The hot door of a vacuum chamber carries a thin aluminium shield that people may touch. This single part holds the shield 12 mm away from the door and should pass as little heat as it can.

An M4 stainless steel stud runs through it from the middle of the door, through a 4.5 mm hole in the shield, and into the handle. Turning the handle on by hand, with about 0.5 N m, clamps shield and part against the door. The door's face is at about 260 °C and the shield should stay near 70 °C. Felt lagging fills the rest of the gap and will be cut to suit. There is no vacuum here, only warm air. We need 40 a year.

Heat decides the material. A polymer would soften at 260 °C, and a metal spacer would warm the shield. Machinable ceramic stands the heat, conducts about 1.5 W/mK and can be turned in small numbers without firing.

I make it a plain sleeve, 12 mm outside, 4.5 mm bore and 12 mm long. Its section is 97 mm², so with 190 K across it about 2.3 W passes. The same sleeve in aluminium would carry over a hundred times that.

The stud, at 0.5 N m, pulls with roughly 0.5/(0.2 × 0.004) = 625 N. On the chamfered ends, 83 mm² each, that is 7.6 MPa of compression, which a ceramic takes easily. The wide, flat ends also keep the shield from rocking.

Without a spring, the clamp would go slack when hot. Stainless steel grows by about 17 millionths per K and the ceramic by about 9, so over 12 mm and a mean rise of 145 K the stud gains some 0.014 mm on the sleeve, and 625 N stretch it by only about 0.005 mm. So I ask the door's designer for a disc spring, 8 × 4.2 × 0.4 mm and 0.6 mm high when free, on the stud between shield and handle, with its wide edge on the shield, clear of the 4.5 mm hole. The handle presses it flat, which takes about 270 N. It still pushes with about 200 N when it has opened by 0.05 mm, and the heat asks for only 0.014 − 0.003 = 0.011 mm, since the stud, still pulled by the spring, gives back just 0.003 mm of its stretch. The handle then sits 0.4 mm further out on the stud, and the sleeve needs no change.

Sharp ceramic edges chip, so both outer edges have a 0.4 mm chamfer.

The model, in build123d:

```python
"""Shield spacer."""

from build123d import *

CLEAR = {2.5: 2.9, 3: 3.4, 4: 4.5, 5: 5.5, 6: 6.6}
SHIELD_GAP = 12
SPACER_D = 12


def outline(*points):
    """A polygon; a third number rounds that corner."""
    with BuildSketch() as sketch:
        Polygon(*[p[:2] for p in points], align=None)
        for u, v, radius in (p for p in points if len(p) == 3):
            fillet(sketch.vertices().sort_by_distance((u, v, 0))[0], radius)
    return sketch.sketch


def turned(*profile, mode=Mode.ADD):
    """Revolves a profile of (diameter, z) about z."""
    revolve(Plane.XZ * outline(*[(d / 2, *rest) for d, *rest in profile]), Axis.Z, mode=mode)


def ring(outer, inner, start, end, mode=Mode.ADD):
    turned((inner, start), (outer, start), (outer, end), (inner, end), mode=mode)


bore = CLEAR[4]
long = SHIELD_GAP
d = SPACER_D

with BuildPart() as spacer:
    ring(d, bore, 0, long)
    chamfer(spacer.edges().filter_by(GeomType.CIRCLE).group_by(SortBy.RADIUS)[-1], 0.4)

result = spacer.part
```
